Peroxide breaks down in this body and leaves through its nozzle as steam and oxygen at up to 650 °C. It must give 94 N at 20 bar, in runs of about 7 s. Inside, from the nozzle's side up, it holds a drilled plate 20.8 × 3 mm, a catalyst pack 21 mm across pressed to 40 mm, and a second plate 2 mm thick. An M24 × 1.5 cap closes it on a flat copper ring, 29 mm outside, and its nose presses on the second plate 17 mm below the mouth.

Outside, the body lies on the two edges of a 16 mm wide window in a bracket. A key across the window, 5.7 mm high, takes the thrust on its underside. Two bands 12.7 mm wide clamp the body, centred 18 mm below and 3 mm above that underside. Four are needed a year.

I turn it from free-cutting C360 brass, which suits deep boring in a small lathe. Brass weakens when hot, so I keep the walls thick and the stress low. Wall temperature over repeated runs is still to be tested.

The throat is 6.5 mm: 2.0 N/mm² × 33.2 mm² × 1.42 = 94 N. A cone of 15° a side opens to 12 mm. The converging side is simply the point left by an 18 mm drill.

The bed is bored to 21 mm, above an 18 mm plenum. The 1.5 mm step between them is the shelf for the lower plate. The outside is 32 mm, and the key's groove is 6 mm high and cut to 27.4 mm. At the groove 3.2 mm of wall remains, with a hoop stress of 2.0 × 10.5/3.2 = 6.6 MPa.

The mouth is counterbored to 24.4 mm for 2.5 mm, which makes room for the run-out of the cap's thread. Bed, shelf, plenum and thread are cut from the cap's end, and the nozzle after turning the piece round.

The model, in CadQuery:

```python
"""Chamber. z = 0 is the nozzle's exit; the mouth is at z = 96, and the key's underside at z = 60."""

import math
import cadquery as cq

BLOCK_H = 180
PLATE_T = 1.5
ARM_D = 25
ARM_Z = BLOCK_H + PLATE_T + ARM_D / 2
NOZZLE_Z = 175
CHAMBER_D, CHAMBER_L, LIP_D, LIP_L, WAIST_D, WAIST_Z = 32, 96, 15, 2, 11, 10
THROAT_D, EXIT_D, CONE_ANGLE = 6.5, 12, 15
PLENUM_D = 18
PLENUM_Z = 20
SHELF_Z = 34
BED_D = 21
CAP_THREAD = 24
CAP_PITCH = 1.5
CHAMBER_TAPPED = 14.5
CHAMBER_DRILLED = 17
MOUTH_D, MOUTH_H = 24.4, 2.5  # room for the run-out of the cap's thread
THROAT_Z = (EXIT_D - THROAT_D) / 2 / math.tan(math.radians(CONE_ANGLE))
KEY_GROOVE_D = 27.4
KEY_GROOVE_H = 6
CHAMBER_BANDS = (23, 44)
KEY_Z = CHAMBER_BANDS[1] - KEY_GROOVE_H / 2
KEY_GROOVE_Z = ARM_Z + KEY_Z - NOZZLE_Z
DRILL_POINT = math.tan(math.radians(31)) / 2  # height of a 118 degree point, by the drill's diameter


def half_section(*points):
    """The half section of a round piece, from (diameter, z) pairs."""
    return cq.Workplane("XZ").polyline([(d / 2, z) for d, z in points]).close()


CHAMBER_OUTLINE = [(LIP_D, 0), (LIP_D, LIP_L), (WAIST_D, WAIST_Z), (CHAMBER_D, WAIST_Z + (CHAMBER_D - WAIST_D) / 2), (CHAMBER_D, CHAMBER_L)]

chamber = half_section((0, 0), *CHAMBER_OUTLINE, (0, CHAMBER_L)).revolve(360, (0, 0), (0, 1))
nozzle = half_section((0, 0), (EXIT_D, 0), (THROAT_D, THROAT_Z), (THROAT_D, PLENUM_Z - (PLENUM_D - THROAT_D) * DRILL_POINT),
                      (PLENUM_D, PLENUM_Z), (PLENUM_D, SHELF_Z), (0, SHELF_Z)).revolve(360, (0, 0), (0, 1))
groove = (
    cq.Workplane("XY", origin=(0, 0, KEY_GROOVE_Z))
    .circle(CHAMBER_D / 2)
    .circle(KEY_GROOVE_D / 2)
    .extrude(KEY_GROOVE_H)
)

result = (
    chamber.cut(nozzle)
    .faces(">Z").workplane(origin=(0, 0, CHAMBER_L)).hole(BED_D, CHAMBER_L - SHELF_Z)
    .faces(">Z").workplane(origin=(0, 0, CHAMBER_L)).hole(CAP_THREAD - CAP_PITCH, CHAMBER_DRILLED)
    .faces(">Z").workplane(origin=(0, 0, CHAMBER_L)).hole(CAP_THREAD, CHAMBER_TAPPED)
    .faces(">Z").workplane(origin=(0, 0, CHAMBER_L)).hole(MOUTH_D, MOUTH_H)
    .cut(groove)
)
```
